- Sliding gear that switches a tiller's drive on and off inside a gearbox.
- Datum: left face of its teeth when engaged; x to the right.
- It meshes with a 36-tooth pinion of module 3, 16 mm wide, on a shaft 120 mm away. It slides 18 mm to the right to disengage, and returns from there at rest.
- Shaft: 24-tooth involute spline of module 1.25, on which it slides. A bearing stands at x -8.
- A fork moves it: 9.5 mm thick, jaw 43 mm wide, its middle at x 24, pushing with up to 600 N.
- Torque: 306 N m when the clutch slips, or 4.6 kN at the teeth.
- Splash oil. 300 a year.

With 36 teeth opposite and 120 mm between the shafts, the wheel has 44. Its face is 16 mm like the pinion's, so an 18 mm slide takes it out of mesh with 2 mm to spare.

It always comes back with the left face first. Only that end of the teeth is pointed, by a 3.3 mm deep cone in each gap. The cone is that deep only in the middle of the gap, and cuts at most 1.9 mm into the flanks. With the pinion's facing end pointed likewise, 12.1 mm of full width stays in mesh, and 4.6 kN bends the tooth roots with about 4,600 / (12.1 x 3 x 0.4) = 320 MPa. That calls for a case-hardened gear, so it is turned and hobbed from 16MnCr5.

The hub extends to x 35 and does two jobs. It gives the spline 35 mm of length, so the wheel doesn't tilt and jam when the fork pushes on one side. It also carries the fork's groove: 10 mm wide, 42 mm in diameter at the floor, between collars of 56 mm. The fork has 0.5 mm of play there and rubs on 7 mm high shoulders.

The model, in CadQuery:

```python
"""Take off wheel. Its axis is z: z = 0 is the left face of its teeth, and z points to the right."""

import math
import cadquery as cq


def polar(centre, radius, angle):
    return centre[0] + radius * math.cos(math.radians(angle)), centre[1] + radius * math.sin(math.radians(angle))


def heading(a, b):
    return math.degrees(math.atan2(b[1] - a[1], b[0] - a[0]))


def meeting(a, from_a, b, from_b):
    """The point at these distances from a and b, on the right of the line from a to b."""
    apart = math.dist(a, b)
    return polar(a, from_a, heading(a, b) - math.degrees(math.acos((from_a ** 2 + apart ** 2 - from_b ** 2) / (2 * from_a * apart))))


ORIGIN = (0, 0)
LEAD_IN = 0.5
SMALL_SPLINE = (1.25, 24)
SMALL_BORE = 27.5
SPLINE_PLAY, BACKLASH = 0.12, 0.2
AXLE = (0, 285)
MODULE = 3
FACE = 16
POINT_D, POINT_DEPTH = 11, 3.3  # a cone in each gap points the tooth ends that slide into mesh
FIRST, TAKE_OFF = (17, 63), (36, 44)  # teeth of driver and follower
FINAL = (17, 52)
CENTRES = MODULE * sum(FIRST) / 2
STEER = polar(AXLE, MODULE * sum(FINAL) / 2, 8)
SHUTTLE = polar(STEER, CENTRES, 0)
COUNTER = polar(SHUTTLE, CENTRES, 0)
LAYSHAFT = (372, 490)
INPUT = meeting(COUNTER, CENTRES, LAYSHAFT, CENTRES)
GROOVE_D, GROOVE_W = 42, 10
COLLAR_D, COLLAR_W = 56, 3
LENGTH = 35


def flank(module, teeth, backlash, low, high, count):
    """(radius, half the tooth's angle) up a 20 degree involute flank."""
    pitch_r, pressure = module * teeth / 2, math.radians(20)
    base_r = pitch_r * math.cos(pressure)
    start = max(low, base_r)
    radii = [low] * (low < base_r) + [start + (high - start) * k / (count - 1) for k in range(count)]
    rolls = [math.acos(min(1, base_r / r)) for r in radii]
    return [(r, math.degrees((math.pi * module / 2 - backlash) / 2 / pitch_r + math.tan(pressure) - pressure - math.tan(a) + a)) for r, a in zip(radii, rolls)]


def tooth_gaps(module, teeth, backlash, face):
    """What the hob takes from a blank; a tooth stands on +x."""
    side = flank(module, teeth, backlash, module * (teeth / 2 - 1.25), module * (teeth / 2 + 1.03), 3)
    right = [polar(ORIGIN, r, a) for r, a in side]
    left = [polar(ORIGIN, r, 360 / teeth - a) for r, a in side]
    gap = (
        cq.Workplane("XY")
        .moveTo(*right[0])
        .threePointArc(right[1], right[2])
        .lineTo(*polar(ORIGIN, side[-1][0] + module, 180 / teeth))
        .lineTo(*left[2])
        .threePointArc(left[1], left[0])
        .close()
        .extrude(face)
        .val()
    )
    return cq.Workplane("XY").polarArray(0, 0, 360, teeth).eachpoint(lambda loc: gap.moved(loc))


def toothed(side, teeth, turn=0.0):
    return [polar(ORIGIN, r, turn + 360 * k / teeth + way * a) for k in range(teeth) for way in (-1, 1) for r, a in side[::-way]]


def spline_bore(module, teeth, turn=0.0):
    """The corners of the broached hole that takes a splined shaft."""
    return toothed(flank(module, teeth, -SPLINE_PLAY, module * (teeth / 2 - 1) + 0.1, module * (teeth / 2 + 1) + 0.1, 3), teeth, turn)


def tip(teeth):
    return MODULE * (teeth + 2)


def meshed(driver, turn, follower, teeth):
    """How far the follower stands turned when it meshes with a driver that stands at turn."""
    way = heading(driver, follower)
    return (way + 180 + (teeth[0] * (way - turn) - 180) / teeth[1]) % (360 / teeth[1])


teeth = TAKE_OFF[1]
spline_turn = -meshed(INPUT, 0, LAYSHAFT, TAKE_OFF)  # teeth against the splines

# the blank, with a lead-in on every outer corner
groove_end = FACE + COLLAR_W + GROOVE_W
end_collar = (
    cq.Workplane("XY", origin=(0, 0, groove_end))
    .circle(COLLAR_D / 2)
    .extrude(LENGTH - groove_end)
    .edges("%CIRCLE")
    .chamfer(LEAD_IN)
)
wheel = (
    cq.Workplane("XY")
    .circle(tip(teeth) / 2)
    .extrude(FACE)
    .edges("%CIRCLE")
    .chamfer(LEAD_IN)
    .faces(">Z")
    .workplane()
    .circle(COLLAR_D / 2)
    .extrude(COLLAR_W)
    .faces(">Z")
    .edges()
    .chamfer(LEAD_IN)
    .faces(">Z")
    .workplane()
    .circle(GROOVE_D / 2)
    .extrude(GROOVE_W)
    .union(end_collar)
    .faces(">Z")
    .workplane()
    .hole(SMALL_BORE)
    .edges("%CIRCLE")
    .edges(cq.selectors.RadiusNthSelector(0))
    .chamfer(LEAD_IN)
)

wheel = wheel.cut(tooth_gaps(MODULE, teeth, BACKLASH, FACE))

broach = cq.Workplane("XY").polyline(spline_bore(*SMALL_SPLINE, spline_turn)).close().extrude(LENGTH)
wheel = wheel.cut(broach)

point = cq.Solid.makeCone(0.75 * POINT_D, 0, 1.5 * POINT_DEPTH, cq.Vector(0, 0, -POINT_DEPTH / 2), cq.Vector(0, 0, 1))
for first in range(2):  # neighbouring cones overlap
    points = (
        cq.Workplane("XY")
        .polarArray(MODULE * teeth / 2, (180 + 360 * first) / teeth, 360, teeth // 2)
        .eachpoint(lambda loc: point.moved(loc))
    )
    wheel = wheel.cut(points)

result = wheel
```
